The tail guard of a camera car comes down to the floor as two tubes, and this crosspiece ties them to it.
- Floor: 3 mm aluminium sheet with two countersunk M4 holes from below, 20 mm to each side of the middle.
- Tubes: 10 mm in diameter, running along the car 3 mm outside the edges of the floor, which is 84 mm wide here. Their undersides are level with its top, their centres 50 mm to each side. Each has a crosswise hole for an M4 screw, put in from outside.
- Load: each tube pulls up with 83 N when the loaded car is lifted by its tail.
- 150 a year, so it should take minutes to make.

Between the tubes there are 90 mm, and their centres lie 5 mm above the floor. A 10 mm square bar sawn to 90 mm therefore fits as it comes: its ends touch both tubes, and its end holes lie at their height. No face needs milling.

Each end is tapped M4, 12 mm deep, for the screw through the tube. Two more M4 threads go right through from below, 20 mm off the middle. The end threads, with their drill points, stop about 8.5 mm short of those holes, so they don't break into each other.

In lifting, 83 N acts 30 mm outside each floor screw, which makes 2.5 N m. Across the drilled section that is about 25 MPa, little for 6061-T6. A lighter section would save only a few grams and would need machining to meet the tubes. The bar is tapped in a jig and anodised.

CAD program (FreeCAD, mm):

```python
"""Cage foot."""

import FreeCAD as App
import Part
from FreeCAD import Vector

PITCH = {3: 0.5, 4: 0.7, 5: 0.8, 6: 1}
CAGE_D = 10
CAGE_X = 40
CAGE_FOOT = 10
CAGE_FOOT_SCREW_X = 20


def tapped(d, depth):
    """A blind thread down from z = 0; the core hole goes two pitches deeper."""
    core, end = (d - PITCH[d]) / 2, depth + 2 * PITCH[d]
    down = Vector(0, 0, -1)
    thread = Part.makeCylinder(d / 2, depth, Vector(0, 0, 0), down)
    drill = Part.makeCylinder(core, end - depth, Vector(0, 0, -depth), down)
    tip = Part.makeCone(core, 0, 0.6 * core, Vector(0, 0, -end), down)
    return thread.fuse(drill).fuse(tip)


length = 2 * CAGE_X + CAGE_D
foot = Part.makeBox(length, CAGE_FOOT, CAGE_FOOT, Vector(-length / 2, -CAGE_FOOT / 2, -CAGE_FOOT / 2))
for side in (-1, 1):
    foot = foot.cut(Part.makeCylinder(4 / 2, CAGE_FOOT + 2, Vector(side * CAGE_FOOT_SCREW_X, 0, -CAGE_FOOT / 2 - 1)))
for side in (-1, 1):
    place = App.Placement(Vector(side * (CAGE_X + CAGE_D / 2), 0, 0), App.Rotation(Vector(0, 1, 0), 90 * side))
    foot = foot.cut(tapped(4, 12).transformed(place.toMatrix()))

result = foot.removeSplitter()
Part.show(result)
```
